A toy robot shows its eyes as red dots in a black mask, behind a smoked visor. Your part brings the light from the LEDs to the dots.

Measure depth forward from the mask's rear face, and height from the middle row of dots. The mask has 24 holes at x = ±4.3, ±7.6, ±10.9 and ±14.2, in rows at 0 and ±2.3. Each is 2.2 x 1.3 mm at depth 10.7 and narrows forward by 1° a side. The mask's curved front lies at depth 12.7 in the middle and about 11.5 at the outermost dots. On the centre line a rib ends at depth 8.7, where your part can rest.

Two LEDs for each eye sit on a board at depth -2.2. A receiver's leads come up to 4.2 mm below the middle row; stay clear of them. There is no load but handling at assembly. 100,000 a year.

Twenty-four loose light pipes would be hopeless to assemble, so all the dots stand on one plate, 31.6 x 6.8 x 1.2 mm. It rests on the mask's rib, and reaches 3.4 mm below the middle row, clear of the receiver's leads.

It is moulded in red polycarbonate: the tint makes the colour, and the thin pegs survive being pushed into the mask. Each peg is 0.05 mm smaller all round than its hole and has the same 1° taper, so it enters easily and also leaves the mould. Such loose pegs don't hold the part in: a drop of glue on the rib does, 2.6 mm from the nearest dots.

The pegs are cut to the mask's curve and end flush with it. That makes them about 4 mm long in the middle and 3 mm at the outside. The plate's back is 9.7 mm from the LED board, which gives two LEDs room to spread their light over twelve dots.

The part in build123d (millimetres):

```python
"""Eye lens."""

import math
from bisect import bisect
from functools import cache
from itertools import accumulate
from build123d import *

def tan(degrees):
    return math.tan(math.radians(degrees))


def both(points):
    """A whole outline from its half at positive u."""
    return [*points, *((-p[0], *p[1:]) for p in points[::-1] if p[0])]


def pairs(*points):
    return [(s * p[0], *p[1:]) for p in points for s in ((1, -1) if p[0] else (1,))]


def rect(u0, u1, v0, v1):
    return [(u0, v0), (u1, v0), (u1, v1), (u0, v1)]


DRAFT = 1.5
HEAD = [(279, -25, 25, 20.8, 17.5, (2.55, 2.3)), (298, -28, 28, 23, 21.5, (2.75, 2.3)), (308, -30, 30, 25, 25.5, (2.95, 2.2)), (318, -31, 31, 26.3, 28, (3.05, 2.2)), (347, -31, 31, 26.8, 28, (2.85, 2.2))]
VISOR = both([(13.5, 294.5, 9), (20.3, 299.5, 8), (20.8, 318.3, 2)])
VISOR_SEAT = 12  # the visor's flange lies this far before the plane where the head's front and back halves meet
EYE_COLUMNS, EYE_ROWS, EYE_DOT = (4.3, 7.6, 10.9, 14.2), (309, 311.3, 313.6), (2.2, 1.3)
MASK_SEAT = VISOR_SEAT - 1.5
LENS_SEAT = 8.7
FRONT = Vector(0, -1, 0)


def spot(pull, u, v, w=0):
    """The point w along the pull; u and v are the two other axes in the order x, y, z."""
    return Vector((0, u, v) if pull.X else (u, 0, v) if pull.Y else (u, v, 0)) + pull * w


def outline(pull, points, w, grow=0, radius=0):
    """A polygon at height w, grown all round, its corners rounded."""
    corners = [Vector(*p[:2]) for p in points]
    turn = math.copysign(1, sum(a.cross(b).Z for a, b in zip(corners, corners[1:] + corners[:1])))
    lift, ends, edges = lambda p: spot(pull, p.X, p.Y, w), [], []
    for k, p in enumerate(corners):
        a, b = (p - corners[k - 1]).normalized(), (corners[(k + 1) % len(corners)] - p).normalized()
        na, nb = (Vector(d.Y, -d.X) * turn for d in (a, b))
        mitre, r = (na + nb) / (1 + na.dot(nb)), points[k][2] if len(points[k]) > 2 else radius
        r *= math.copysign(1, a.cross(b).Z * turn)
        centre = p - mitre * r
        ends.append([centre + n * (r + grow) for n in (na, (na + nb).normalized(), nb)] if r else [p + mitre * grow])
    for k, end in enumerate(ends):
        if len(end) > 1:
            edges.append(Edge.make_three_point_arc(*map(lift, end)))
        edges.append(Edge.make_line(lift(end[-1]), lift(ends[(k + 1) % len(ends)][0])))
    return Wire(edges)


def tiers(pull, points, steps, radius=0):
    """A solid through one outline at several heights: steps are (w, grown by)."""
    return Solid.make_loft([outline(pull, points, w, grow, radius) for w, grow in steps], ruled=True)


def prism(pull, points, w0, w1, draft=0, radius=0, true_at=None):
    """An outline drawn from w0 to w1. It narrows along the pull by the draft, and has its size at w0 or true_at."""
    if not draft:
        return Solid.extrude(Face(outline(pull, points, w0, 0, radius)), pull * (w1 - w0))
    return tiers(pull, points, [(w, ((w0 if true_at is None else true_at) - w) * tan(draft)) for w in (w0, w1)], radius)


def one(shapes):
    """The solids that a boolean leaves, as one shape."""
    solids = [s for shape in (shapes if isinstance(shapes, list) else [shapes]) for s in shape.solids()]
    return solids[0] if len(solids) == 1 else Compound(solids)


def common(first, *rest):
    for other in rest:
        first = one(first.intersect(other))
    return first


def arch(place, t, a0, a1, high, n, slope, fuller):
    """Half a section at t: from a1 over its height to a0. n: 2 an ellipse, 3 full, 6 nearly square."""
    a, half = (a0 + a1) / 2, (a1 - a0) / 2
    lean = min(slope * high, 0.6 * half)
    turns = [k * math.pi / 120 for k in range(121)]
    powers = [2 / n / (fuller if k < 60 else 1) for k in range(121)]
    rise = [math.sin(q) ** p if 0 < q < 3.14 else 0 for q, p in zip(turns, powers)]
    fine = [(a + (half - lean * r) * math.copysign(abs(math.cos(q)) ** p, math.cos(q)), high * r) for q, r, p in zip(turns, rise, powers)]
    run = [0, *accumulate(math.dist(p, q) for p, q in zip(fine, fine[1:]))]
    spots = [(bisect(run, s := run[-1] * k / 12) - 1, s) for k in range(1, 12)]
    points = [fine[0], *([p + (q - p) * (s - run[i]) / (run[i + 1] - run[i]) for p, q in zip(fine[i], fine[i + 1])] for i, s in spots), fine[-1]]
    ways = [place(0, -lean, way * high).normalized() * (run[-1] / 12) for way in (1, -1)]
    return Edge.make_spline([place(t, *p) for p in points], ways, parameters=list(range(13)), scale=False)


def dome(row, depth):
    t, a0, a1, high, n = row
    a = (a0 + a1) / 2
    return [(t + depth * (1 - math.sqrt(1 - f * f)), a + (a0 - a) * f, a + (a1 - a) * f, high * f, n) for f in (0.09, 0.2, 0.3, 0.4, 0.5, 0.6, 0.7, 0.8, 0.87, 0.93, 0.97, 0.99, 1)]


def even(rows, count):
    """Rows at even steps, on curves that pass through the given ones and never overshoot them."""
    steps = [math.hypot(b[0] - a[0], max(abs(v - u) for u, v in zip(a[1:4], b[1:4]))) for a, b in zip(rows, rows[1:])]
    rates = [[(v - u) / h for u, v in zip(a, b)] for a, b, h in zip(rows, rows[1:], steps)]
    slopes = [rates[0], *([2 * p * q / (p + q) if p * q > 0 else 0 for p, q in zip(a, b)] for a, b in zip(rates, rates[1:])), rates[-1]]
    out = []
    for i in range(count):
        s, k = i * sum(steps) / (count - 1), 0
        while k < len(steps) - 1 and s > steps[k]:
            s, k = s - steps[k], k + 1
        t, h = s / steps[k], steps[k]
        out.append([(1 + 2 * t) * (1 - t) ** 2 * a + t * (1 - t) ** 2 * h * p + t * t * (3 - 2 * t) * b + t * t * (t - 1) * h * q for a, b, p, q in zip(rows[k], rows[k + 1], slopes[k], slopes[k + 1])])
    return out


def half(rows, pull, inset=0, start=0, end=0, along="v", count=14, fuller=1):
    """Half a sculpted body on its parting plane, through rows (along, across from, across to, height toward minus, height toward plus, n).
    start, end: depth of a dome that closes that end inside the first or last row. inset: how far under the skin it lies. fuller: n times that on the far side."""
    plus = sum(pull) > 0
    place = (lambda t, a, w: spot(pull, a, t, w)) if along == "v" else (lambda t, a, w: spot(pull, t, a, w))
    rows = [(*r[:3], r[3 + plus], r[5][plus] if isinstance(r[5], tuple) else r[5]) for r in rows]
    near = lambda k: (rows[max(k - 1, 0)], rows[min(k + 1, len(rows) - 1)])
    steep = lambda k, i: math.hypot(1, (near(k)[1][i] - near(k)[0][i]) / (near(k)[1][0] - near(k)[0][0]))
    rows = [(r[0], r[1] + inset * steep(k, 1), r[2] - inset * steep(k, 2), r[3] - inset * steep(k, 3), r[4]) for k, r in enumerate(rows)]
    for way, depth in ((1, start), (-1, end)):
        first, *rest = rows[::way]
        rows = ((dome((first[0] + way * inset, *first[1:]), way * (depth - inset)) if depth else [first]) + rest)[::way]
    rows = even(rows, count)
    skin = Shell.make_loft([Wire([arch(place, *r, tan(DRAFT) * min(max(steep(k, 1), steep(k, 2)), 4), fuller)]) for k, r in enumerate(rows)]).face()
    rails, caps = (ShapeList(e for e in skin.edges() if (abs((e @ 0.5).dot(pull)) < 1e-4) == flat) for flat in (True, False))
    chords = [Edge.make_line(e @ 0, e @ 1) for e in caps]
    return Solid(Shell([skin, Face(Wire([*rails, *chords])), *(Face(Wire(pair)) for pair in zip(caps, chords))]))


def eye_dots(grow, w0):
    places = pairs(*((x, z) for x in EYE_COLUMNS for z in EYE_ROWS))
    return [prism(FRONT, rect(x - EYE_DOT[0] / 2 - grow, x + EYE_DOT[0] / 2 + grow, z - EYE_DOT[1] / 2 - grow, z + EYE_DOT[1] / 2 + grow), w0, LENS_SEAT + 6, 1, true_at=LENS_SEAT + 2) for x, z in places]


@cache
def mask_body(pull, inset=0):
    skull = Pos(0, MASK_SEAT, 0) * half(HEAD, pull, 2.15 + inset * 0.65, start=14, end=25, count=24)
    return common(tiers(pull, [(x, z, max(r, 3.6)) for x, z, r in VISOR], [(0, -1.55 - inset * 0.65), (20, -1.9 - inset * 0.65)]), skull)


@cache
def make_eye_lens():
    """Red light pipes that end flush with the mask.
    Depth runs along -y from the mask's rear face at y = 0; the middle row of dots lies at z = 311.3."""
    with BuildPart() as lens:
        add(prism(FRONT, rect(-15.8, 15.8, EYE_ROWS[0] - 1.1, EYE_ROWS[-1] + 1.1), LENS_SEAT - 1.2, LENS_SEAT))
        add(common(Compound(eye_dots(-0.05, LENS_SEAT)), mask_body(FRONT)))
    return lens.part


result = make_eye_lens()
```
